In a four-cell battery bay, this piece joins the plus end of one AA cell to the minus end of the next. One goes into each of 500 robots a year.

Datum: midway between the two cells, level with their axes.

- Cell axes at 7.35 mm to either side. The plus nub, 5.1 mm across, is on the left as seen from the cells; the other cell bears through a 5 mm coil spring soldered to this piece.
- Each cell pushes with about 6 N towards the wall behind.
- The piece is pushed up into a plastic slot 25.7 mm wide. The slot is 0.44 mm thick at its top, 7.3 mm above datum, and 0.55 mm thick 5.5 mm lower. Lips cover 1.35 mm of each side.
- Cover hooks pass 6.2 mm below datum.
- It carries 2 A, with short peaks of 3.5 A, must not corrode indoors, and must stay in when the bay is empty.

The wall takes the cells' push, so the piece only has to conduct, take solder and stay in its slot. A flat plate of 0.5 mm DC01 steel, nickel plated, does all three. At one per robot a blanking tool would not pay, so the blank is laser cut and then embossed.

It is 25.7 mm wide and 13 mm high, which ends it 0.5 mm above the cover's hooks. A button 0.8 mm high, with a 3.85 mm flat top, meets the plus nub. The other half stays flat for the spring.

A barb near each side edge stands 0.2 mm proud. That makes the plate about 0.15 mm thicker than the slot there, so it bites into the lip. The barb slopes gently upward and ends steeply below: it slides in but resists coming out. At 1.2 mm wide it stays under the lip. The top edge has a notch, and the middle a 2 mm hole.

The part in CadQuery (millimetres):

```python
"""Rear contact."""

import cadquery as cq

SIDES = (-1, 1)  # left, right, as seen from the cells
AXLE_Z = 19.5
MOTOR_H = 10
DECK_Z = AXLE_Z + MOTOR_H / 2
DECK_T = 2
CELL_PITCH = 14.7
CELL_Z = 15.2
CONTACT_T, CONTACT_W = 0.5, 11
CONTACT_H = 13  # rear plates end over the cover's hooks
CONTACT_TOP = DECK_Z - DECK_T - CELL_Z  # above the cell's axis
TANG_W, TANG_L, TANG_H, TANG_DEPTH = 1.2, 2, 0.2, 5.5  # a barb at each side makes the plate 0.15 thicker than its slot, and bites into the lip
BUTTON_H, BUTTON_TOP_R, BUTTON_R = 0.8, 1.8, 3.4

WIDTH = CONTACT_W + CELL_PITCH


def contact_blank():
    """A contact plate in the flat: x across the cells, y up, the origin level with their axes."""
    slot = cq.Workplane("XY").center(0, CONTACT_TOP).slot2D(5, 2.4, 90).extrude(CONTACT_T)
    hole = cq.Workplane("XY").center(0, 1.5).circle(1).extrude(CONTACT_T)
    return (
        cq.Workplane("XY")
        .center(0, CONTACT_TOP - CONTACT_H / 2)
        .rect(WIDTH, CONTACT_H)
        .extrude(CONTACT_T)
        .edges("|Z and >Y")
        .fillet(0.8)
        .cut(slot)
        .cut(hole)
    )


BUTTON_X = -CELL_PITCH / 2


def button(z):
    """The embossed button, as it stands on a face at z."""
    return (
        cq.Workplane("XZ", origin=(BUTTON_X, 0, 0))
        .polyline([(0, z), (BUTTON_R + 0.25 * z, z), (BUTTON_TOP_R + 0.25 * z, z + BUTTON_H), (0, z + BUTTON_H)])
        .close()
        .revolve(360, (0, 0, 0), (0, 1, 0))
    )


def barb(side, z):
    """The barb at one side, as it stands on a face at z."""
    foot = CONTACT_TOP - TANG_DEPTH
    return (
        cq.Workplane("YZ", origin=(side * WIDTH / 2, 0, 0))
        .polyline([(foot, z), (foot + TANG_H / 2, z + TANG_H), (foot + TANG_L / 3, z + TANG_H), (foot + TANG_L, z)])
        .close()
        .extrude(-side * TANG_W)
    )


def embossed(plate):
    """A blank with the plate's button, and its two barbs, which slope the way that it is pressed in."""
    plate = plate.union(button(CONTACT_T))
    for side in SIDES:
        plate = plate.union(barb(side, CONTACT_T))
    plate = plate.cut(button(0))
    for side in SIDES:
        plate = plate.cut(barb(side, 0))
    return plate


result = embossed(contact_blank())
```
